- Black tray-side lining of a robot's left pillar, hiding lights and wires.
- Datum: its face, 190 mm from the robot's middle; heights above the floor; fore-and-aft places from the pillar's middle line, which leans 4.5° rearward.
- Basin's edge at 467 mm, bridge at 1,085 mm.
- Six metal tray posts on an aluminium upright: 12 mm spigots flush with the face, 21 mm either side, at 496, 698 and 900 mm. Foam washers on shoulders 5 mm behind press it against the tray carriers.
- Three lamps, 99 × 21 mm, 3 mm rearward, at 548, 750 and 952 mm; boards 11 mm behind, screws 59 mm either side.
- Speaker 9 mm behind, at 997 mm, screws 33 mm apart.
- Pillar shell: edge 26 mm behind, 114 either side (21 and 130 at the basin); screw bosses 23 mm behind, 87 either side, at 492, 696 and 1,025 mm.
- Spills run down it; 15 to 35 °C.
- 2,400 a year.

No tray rests on this piece, since the tray posts pass through it. It is a 3 mm ABS moulding in black, unpainted, so scratches from plates don't show.

The posts stand on aluminium, and ABS grows more. Over the 404 mm from lowest to highest post, 15 °C of warming makes about 0.35 mm of difference. The two lowest holes are therefore 12.2 mm and locate the liner, while the other four are 13 mm and let it slide. The foam holds it against the carriers meanwhile. The top edge, 588 mm above the lowest posts, rises about 0.5 mm in the same warming. It therefore ends at 1,084 mm, 1 mm below the bridge; a gap of 0.3 mm would be 0.2 mm too small, and the liner would press on the bridge.

The middle is flat, and both long edges slope back 34 mm over the 26 mm depth to meet the pillar shell. That slope also frees the part from the mould. The six shell screws sit in wells in the slopes, driven from the tray side.

Bosses on the back carry lamp boards and speaker, so the liner goes in as one unit and is wired afterwards. The speaker gets 2.4 mm holes. A 1 mm gap at the foot is for sealant, which leads spills into the basin.

The model, in FreeCAD:

```python
"""Left liner. x runs outward from the robot's middle, so the face is at x = 190; y runs rearward from the pillar's middle line at the basin's edge; z is the height above the floor."""

import math
import FreeCAD as App
import Part
from FreeCAD import Vector

WALL = 3
TOP_GAP = 1  # between liner and bridge; the liner grows into it
DRAFT = 0.6
BOSS_D, PILOT_D = 6.4, 2.3  # for tapping screws 2.9
CLEAR = {3: 3.4, 4: 4.5, 5: 5.5, 6: 6.6, 8: 9}  # ISO 273 medium
WAIST_Z = 467
LEAN = 4.5
PILLAR_HALF, PILLAR_FLARE, FLARE_Z = 114.5, 16, 720
LINER_X, RIM_X, RIM_FLARE, LINER_TOP, BEVEL = 190, 216, 5, 1085, 34
LINER_HALF = PILLAR_HALF - 1.5
LINER_JOINT = 1  # sealant between liner and basin
LINER_SCREW_Y, LINER_SCREW_Z, LINER_SCREW_X = 87, (492, 696, 1025), 213
LIGHT_L, LIGHT_H, LIGHT_RISE, LIGHT_Y = 99, 21, 34, 3
LIGHT_BOARD_X, LIGHT_SCREW_Y = 201, 59
SPEAKER_Z, GRILLE_D, GRILLE_PITCH = 997, 2.4, 5
SPEAKER_X = 199
SPEAKER_PITCH = 33
TRAY_Z = (514, 716, 918)
PROFILE_W = 60
PROFILE_FLANK = 18
PROFILE_HOLE_Y = (PROFILE_W - PROFILE_FLANK) / 2
CARRIER_SCREW_DROP = 18
TRAY_POST_SPIGOT = 12
SIDES = (1, -1)
OUTWARD = Vector(1, 0, 0)


def tan(degrees):
    return math.tan(math.radians(degrees))


def axis_y(z):
    """The middle of the pillars at height z."""
    return max(z - WAIST_Z, 0) * tan(LEAN)


def pin(place, d, length, draft=DRAFT):
    """A drafted pin or boss from a place toward the face; it has the diameter d there and widens from it."""
    return Part.makeCone(d / 2, d / 2 + length * tan(draft), length, place, -OUTWARD)


def inside(points, inset):
    """An open polygon moved to its left by inset; its ends keep their second coordinate."""
    ways = [(Vector(*b) - Vector(*a)).normalize() for a, b in zip(points, points[1:])]
    normals = [Vector(-way.y, way.x, 0) for way in ways]
    moves = [Vector(1 / normals[0].x, 0, 0)]
    moves += [(a + b) * (1 / (1 + a.dot(b))) for a, b in zip(normals, normals[1:])]
    moves.append(Vector(1 / normals[-1].x, 0, 0))
    return [(u + inset * move.x, v + inset * move.y, 0) for (u, v, _), move in zip(points, moves)]


def flare(z):
    """The pillars widen toward the waist: 1 there, 0 above FLARE_Z."""
    return max((FLARE_Z - z) / (FLARE_Z - WAIST_Z), 0) ** 3.3


def section(z, outer, inner):
    """A level section of the sculpted shell at height z.

    The section lies between the insets outer and inner;
    without inner it is all the room behind outer, to a little past the rim.
    """
    width = LINER_HALF + PILLAR_FLARE * flare(z)
    rim = RIM_X - RIM_FLARE * flare(z) - LINER_X
    half = [(share * (width - BEVEL), 0, 0) for share in (0.38, 0.71, 0.86, 1)]
    half += [(width - BEVEL * back, rim * deep, 0) for back, deep in ((0.53, 0.35), (0.26, 0.67), (0, 1))]
    # control points (y, depth from the crown)
    polygon = [(-y, depth, 0) for y, depth, _ in reversed(half)] + [(0, 0, 0)] + half

    def point(y, depth):
        return Vector(LINER_X + depth, y + axis_y(z), z)

    def curve(inset):
        poles = [point(y, depth) for y, depth, _ in inside(polygon, inset)]
        spans = len(poles) - 3
        spline = Part.BSplineCurve()
        spline.buildFromPolesMultsKnots(poles, [4] + [1] * (spans - 1) + [4], list(range(spans + 1)), False, 3)
        return spline

    def line(a, b):
        return Part.LineSegment(a, b).toShape()

    face = curve(outer)
    if inner is None:
        ends = inside(polygon, outer)
        front, rear = ends[0][0], ends[-1][0]
        corners = [face.EndPoint, point(rear, rim + 2), point(front, rim + 2), face.StartPoint]
        return Part.Wire([face.toShape()] + [line(a, b) for a, b in zip(corners, corners[1:])])
    back = curve(inner)
    return Part.Wire([
        face.toShape(),
        line(face.EndPoint, back.EndPoint),
        back.toShape(),
        line(back.StartPoint, face.StartPoint),
    ])


def on_liner(x, y, z):
    """A point on the pillar, y from its middle line."""
    return Vector(x, axis_y(z) + y, z)


def shell_screws():
    return [on_liner(LINER_SCREW_X, way * LINER_SCREW_Y, z) for z in LINER_SCREW_Z for way in SIDES]


def light_places(x):
    return [on_liner(x, LIGHT_Y, z + LIGHT_RISE) for z in TRAY_Z]


def light_screws():
    return [place + Vector(0, way * LIGHT_SCREW_Y, 0) for place in light_places(LIGHT_BOARD_X) for way in SIDES]


def speaker_screws():
    lean = App.Rotation(OUTWARD, -LEAN)
    middle = on_liner(SPEAKER_X, 0, SPEAKER_Z)
    return [
        middle + lean.multVec(Vector(0, u * SPEAKER_PITCH / 2, v * SPEAKER_PITCH / 2))
        for u in SIDES
        for v in SIDES
    ]


def carrier_screws(x):
    return [on_liner(x, way * PROFILE_HOLE_Y, z - CARRIER_SCREW_DROP) for z in TRAY_Z for way in SIDES]


def grille_places(x):
    """Holes in a hexagonal pattern, within a circle."""
    places = []
    for column in range(-4, 5):
        for row in range(-4, 5):
            u = column * GRILLE_PITCH * math.sqrt(3) / 2
            v = (row + (0.25 if column % 2 else -0.25)) * GRILLE_PITCH
            if math.hypot(u, v) < 16:
                places.append(on_liner(x, 0, SPEAKER_Z) + Vector(0, u, v))
    return places


def slot(place, length, height, depth):
    """A slot along y, cut outward from its middle."""
    r = height / 2
    s = length / 2 - r
    a, b = place + Vector(0, -s, -r), place + Vector(0, s, -r)
    c, d = place + Vector(0, s, r), place + Vector(0, -s, r)
    outline = Part.Wire([
        Part.LineSegment(a, b).toShape(),
        Part.Arc(b, place + Vector(0, s + r, 0), c).toShape(),
        Part.LineSegment(c, d).toShape(),
        Part.Arc(d, place + Vector(0, -s - r, 0), a).toShape(),
    ])
    return Part.Face(outline).extrude(OUTWARD * depth)


def liner_body(outer, inner):
    low, high = WAIST_Z + LINER_JOINT, LINER_TOP - TOP_GAP
    wires = [section(low + (high - low) * (k / 7) ** 1.4, outer, inner) for k in range(8)]
    return Part.makeLoft(wires, True, False, False, 8)


def make_left_liner():
    wells = shell_screws()
    liner = liner_body(0, WALL)
    room = liner_body(WALL - 1, None)
    liner = liner.fuse([pin(place, 10.6, 24).common(room) for place in wells])
    liner = liner.cut([pin(place - OUTWARD * WALL, 6.6, 24) for place in wells])
    liner = liner.cut([
        Part.makeCylinder(CLEAR[3] / 2, 3 * WALL, place - OUTWARD * (1.5 * WALL), OUTWARD) for place in wells
    ])
    for places, x in ((light_screws(), LIGHT_BOARD_X), (speaker_screws(), SPEAKER_X)):
        liner = liner.fuse([pin(place, BOSS_D, x - LINER_X - 2.5) for place in places])
        liner = liner.cut([pin(place, PILOT_D, x - LINER_X - 2, -DRAFT) for place in places])

    depth = WALL + 2
    openings = [slot(place, LIGHT_L, LIGHT_H, depth) for place in light_places(LINER_X - 1)]
    posts = carrier_screws(LINER_X - 1)
    for place in posts[:2]:  # the lowest posts locate the liner; the others let it grow
        openings.append(Part.makeCylinder(TRAY_POST_SPIGOT / 2 + 0.1, depth, place, OUTWARD))
    for place in posts[2:]:
        openings.append(Part.makeCylinder(TRAY_POST_SPIGOT / 2 + 0.5, depth, place, OUTWARD))
    for place in grille_places(LINER_X - 1):
        openings.append(Part.makeCylinder(GRILLE_D / 2, depth, place, OUTWARD))
    return liner.cut(openings)


result = make_left_liner()
Part.show(result)
```
